A motor-driven screw draws this part down a guide, and it pulls an artificial finger shut through a link. Heights are from the link pin.

- Screw: stainless, M4 × 0.7, greased.
- Guide: anodised aluminium, 13.2 × 9.1 mm, corner radius 3.1; screw on the midline, 5.4 mm from the back wall. Stroke 9.9 mm; the floor is 5.2 mm below the pin at the bottom, and the back wall ends 2.8 mm above the pin at the top.
- Link: 1.6 mm thick, 3.7 wide, centred 2 mm off the midline. Its 2 × 6 mm pin is 5.1 mm in front of the screw. It swings 3° back to 7° forward as it pulls. It can drop 6.5 mm past the pin, and then leans from 5° back to 11° forward.
- Finger root: at the top of the stroke it sweeps a 6.4 mm radius about an axis 9.3 mm above the pin and 0.2 mm behind the screw.
- Pull: 490 N upward.
- 800 needed yearly.

The link pulls 5.1 mm in front of the screw, so 490 N also tries to tip the nut with 2.5 N m. The guide resists at the nut's top back edge and bottom front edge. A body 7.5 mm high, less its 0.3 mm bottom chamfer, would press there with about 350 N. A 1.2 mm lip along the back lengthens the guide to 8.4 mm and brings that down to about 300 N. In the top 1 mm of the stroke the lip stands above the back wall: there the guide is 7.4 mm long, and 490 N would press with about 340 N. The lip stays at the back because the finger root sweeps over the middle.

Phosphor bronze slides well on both the steel screw and the anodised guide. The nut is milled, then tapped right through: nearly eleven threads carry about 11 MPa.

The link's slot is 1.8 mm wide and open at the bottom, so the link can drop through. Its floor leans to suit the swing. The pin hole is blind on one side, and the guide's wall closes the other. The lower back corner carries nothing and is cut away.

The model, in build123d:

```python
"""Lead nut. Its pin lies at z = 0, and is kept in by the guide's wall; the lip lengthens the guide against the pin's offset pull."""

import cmath
import math
from build123d import *

CUT = Mode.SUBTRACT
PIN = 2  # hardened stainless ISO 8734 pins of the linkages
RUN = 0.03
NUT_PIN_X = 5.3
PLATE = 1.5
LINK_HALF = 4.4
CORE_HALF = LINK_HALF - PLATE
DRAG_SLOT = (1.1, CORE_HALF)
SCREW = 4
FORK_HALF = 4.55
SCREW_X = 0.2
NUT_BACK, NUT_FRONT, NUT_ROUND, NUT_PLAY = -5.2, 8, 3.1, 0.05
NUT_TOP, NUT_HIGH, NUT_LIP, NUT_PIN_Y = 2.6, 7.5, (-3.9, 1.2), -1.95  # lip: its front, its height
NUT_HEEL = (-2.9, -0.5)  # the unloaded corner behind and below this is cut away
NUT_SLOT_FLOOR = [(3.2, NUT_TOP), (2.35, NUT_TOP - NUT_HIGH)]


def joined(arcs):
    """The face inside arcs (start, middle, end) with straight lines between them."""
    edges = []
    for (a, m, b), (following, _, _) in zip(arcs, arcs[1:] + arcs[:1]):
        if abs(b - a) > 1e-6:
            edges.append(Edge.make_three_point_arc(*[(p.real, p.imag) for p in (a, m, b)]))
        if abs(following - b) > 1e-6:
            edges.append(Edge.make_line((b.real, b.imag), (following.real, following.imag)))
    return Face(Wire(edges))


def outline(corners):
    """A polygon of corners (u, v) or (u, v, radius)."""
    points, arcs = [complex(*c[:2]) for c in corners], []
    for k, (p, corner) in enumerate(zip(points, corners)):
        back, on = [(q - p) / abs(q - p) for q in (points[k - 1], points[(k + 1) % len(points)])]
        radius, half = corner[2] if len(corner) > 2 else 0, abs(cmath.phase(on / back)) / 2
        leg, inward = radius / math.tan(half), (back + on) / (abs(back + on) or 1)
        arcs.append((p + back * leg, p + inward * (radius / math.sin(half) - radius), p + on * leg))
    return joined(arcs)


def disc(d, at=(0, 0)):
    return Face(Wire.make_circle(d / 2, Plane((*at, 0))))


def oblong(u0, u1, v0, v1, radius=0):
    return outline([(u0, v0, radius), (u1, v0, radius), (u1, v1, radius), (u0, v1, radius)])


def across(profile, y0, y1, mode=Mode.ADD):
    """Extrudes an (x, z) profile from y0 to y1."""
    extrude(Plane.XZ.offset(-y0) * profile, y1 - y0, dir=(0, 1, 0), mode=mode)


def upright(plan, z0, z1, mode=Mode.ADD):
    """Extrudes an (x, y) plan from z0 to z1."""
    extrude(Plane.XY.offset(z0) * plan, z1 - z0, dir=(0, 0, 1), mode=mode)


def spin(corners, at=Plane.XY, mode=Mode.ADD):
    """Revolves a (radius, height) section about a plane's normal."""
    revolve(at.location * (Plane.XZ * outline(corners)), Axis(at.origin, at.z_dir), mode=mode)


def hole(at, along, d, depth, mouth=0):
    """A round hole; mouth is the width of a 90 degree countersink or lead-in."""
    start = [(mouth / 2, 0), (d / 2, (mouth - d) / 2)] if mouth else [(d / 2, 0)]
    spin([(0, 0), *start, (d / 2, depth), (0, depth)], Plane(at, z_dir=along), CUT)


def nut_plan(play=0.0):
    return oblong(NUT_BACK + play, NUT_FRONT - play, play - FORK_HALF, FORK_HALF - play, NUT_ROUND - play)


def nut_slot():
    (x0, z0), (x1, z1) = NUT_SLOT_FLOOR
    return outline([(2 * x0 - x1, 2 * z0 - z1), (2 * x1 - x0, 2 * z1 - z0), (12, 2 * z1 - z0), (12, 2 * z0 - z1)])


EYE = PIN + RUN

lip_front, lip_high = NUT_LIP
with BuildPart() as nut:
    upright(nut_plan(NUT_PLAY), NUT_TOP - NUT_HIGH, NUT_TOP + lip_high)
    chamfer(nut.faces().sort_by(Axis.Z)[0].edges(), 0.3)
    upright(oblong(lip_front, 12, -5, 5), NUT_TOP, NUT_TOP + lip_high, CUT)
    upright(oblong(-12, NUT_HEEL[0], -5, 5), NUT_TOP - NUT_HIGH, NUT_HEEL[1], CUT)
    across(nut_slot(), *DRAG_SLOT, CUT)
    hole((SCREW_X, 0, NUT_TOP), (0, 0, -1), SCREW, NUT_HIGH)
    across(disc(EYE, (NUT_PIN_X, 0)), NUT_PIN_Y - 0.1, 5, CUT)

result = nut.part
```
